A syringe lies in a V on top of a pump, and this part presses it down. The user lifts it with two fingers, turns it aside, and lowers it on the next syringe.

- It is fixed on top of a vertical steel stem, 7.5 mm across with a 5 mm knurled spigot 12 mm long. The stem's axis is 24.5 mm in front of the syringe's.
- Barrels are 6 to 32 mm outside. Their tops lie 21.7 to 53 mm above the deck.
- For small barrels it sinks into a slot 16 mm wide, whose floor is 18 mm above the deck and which ends 34 mm behind the stem's axis. The top of the block round the slot is 31 mm above the deck.
- The stem's spring pulls down with 6 to 20 N on a barrel, and 26 N when fully lifted.
- It must not push the barrel sideways.
- Gloves, drips and ethanol are normal; 3,000 a year.

I make it as an arm for the barrel and a post with a grip for the fingers, in one PA6-GF30 moulding that is parted in its middle plane.

The arm is 15 mm wide, for the 16 mm slot, and ends 32.5 mm behind the stem. Over the barrel it has a shallow notch with flanks of 15 degrees, which centres large and small barrels alike. The notch is only 2 mm deep, so on a 6 mm barrel the arm still rides almost 2 mm above the slot's floor.

The arm is 6.5 mm high and hollowed by 4 mm from below to keep the walls even. On the largest barrel, 20 N at 14 mm from the hollow's inner end bends it with 280 N mm, about 6 MPa.

The grip is a lip on top of the post, 22 mm above the arm's underside, so fingers get under it while the arm is down in the slot. It juts out 2.75 mm from the post along its whole depth, and its fillet is only 0.5 mm, so 2.25 mm of it is flat. Scallops 1.5 mm deep in its sides would show where to hold, but they would leave only 1.25 mm there, and a 1.2 mm fillet would fill nearly all of that, so wet gloves could slip off against 26 N. The lip stays 9 mm above the block even with the arm on the slot's floor. It can't grow wider: turned aside, it reaches 7.5 mm from the stem's axis, and a 32 mm barrel is lifted out only 8.5 mm behind that axis. The spigot is pressed into a 5 mm bore from below.

The part in CadQuery (millimetres):

```python
"""Clamp. Arm, post and finger grip, about the stem's axis; the notch under the arm sits on the barrel.

z = 0 is the arm's underside, which lies CLAMP_Z above the deck on a barrel of BARREL_D; +Y is to the rear.
"""

from math import cos, radians, sqrt, tan
import cadquery as cq

DRAFT = 1
VEE_Z = 14.5
STEM_AT = (25.5, -24.5)
CLAMP_Z, CLAMP_W, ARM_Y, ARM_H, NOTCH = 50.5, 15, (-9, 32.5), 6.5, 15
POST, GRIP_H, GRIP_T = (9.5, 18), 24.5, 2.5
SPIGOT = (5, 12)
BARREL_D = 31
SYRINGE_Z = VEE_Z + BARREL_D / sqrt(2)

notch_z = SYRINGE_Z + BARREL_D / 2 / cos(radians(NOTCH)) - CLAMP_Z
notch_w, barrel = notch_z / tan(radians(NOTCH)), -STEM_AT[1]


def profile(inset):
    """The clamp's side view, with every edge moved inward by inset."""
    half_notch = notch_w + inset * tan(radians(NOTCH / 2))
    y0, y1, post_y = ARM_Y[0] + inset, ARM_Y[1] - inset, POST[1] / 2 - inset
    return [
        (y0, inset),
        (barrel - half_notch, inset),
        (barrel, notch_z + inset / cos(radians(NOTCH))),
        (barrel + half_notch, inset),
        (y1, inset),
        (y1, ARM_H - inset),
        (post_y, ARM_H - inset),
        (post_y, GRIP_H - inset),
        (y0, GRIP_H - inset),
    ]


# drafted from the middle plane to both sides
clamp = (
    cq.Workplane("YZ")
    .polyline(profile(0)).close()
    .workplane(offset=CLAMP_W / 2)
    .polyline(profile(CLAMP_W / 2 * tan(radians(DRAFT)))).close()
    .loft(ruled=True)
    .mirror("YZ", union=True)
)

# recesses beside the post, under the grip; their small fillet leaves the lip flat for the fingers
recess_x = (POST[0] / 2 + CLAMP_W) / 2
recess_z = (ARM_H + 0.1 + GRIP_H - GRIP_T) / 2
recesses = (
    cq.Workplane("XZ")
    .pushPoints([(-recess_x, recess_z), (recess_x, recess_z)])
    .rect(CLAMP_W - POST[0] / 2, GRIP_H - GRIP_T - ARM_H - 0.1)
    .extrude(POST[1], both=True)
    .edges("|Y")
    .fillet(0.5)
)
clamp = clamp.cut(recesses)

# cored from below
for y0, y1, width, depth in (
    (10.5, ARM_Y[1] - 2.5, 10, 4),
    (4, 7.2, 5.5, GRIP_H - 3),
    (-7.2, -4, 5.5, GRIP_H - 3),
):
    outline = cq.Sketch().rect(width, y1 - y0).vertices().fillet(1)
    core = (
        cq.Workplane("XY", origin=(0, (y0 + y1) / 2, 0))
        .placeSketch(outline)
        .extrude(depth, taper=DRAFT)
    )
    clamp = clamp.cut(core)

clamp = clamp.cut(cq.Workplane("XY").circle(SPIGOT[0] / 2).extrude(GRIP_H - 3))

result = clamp
```
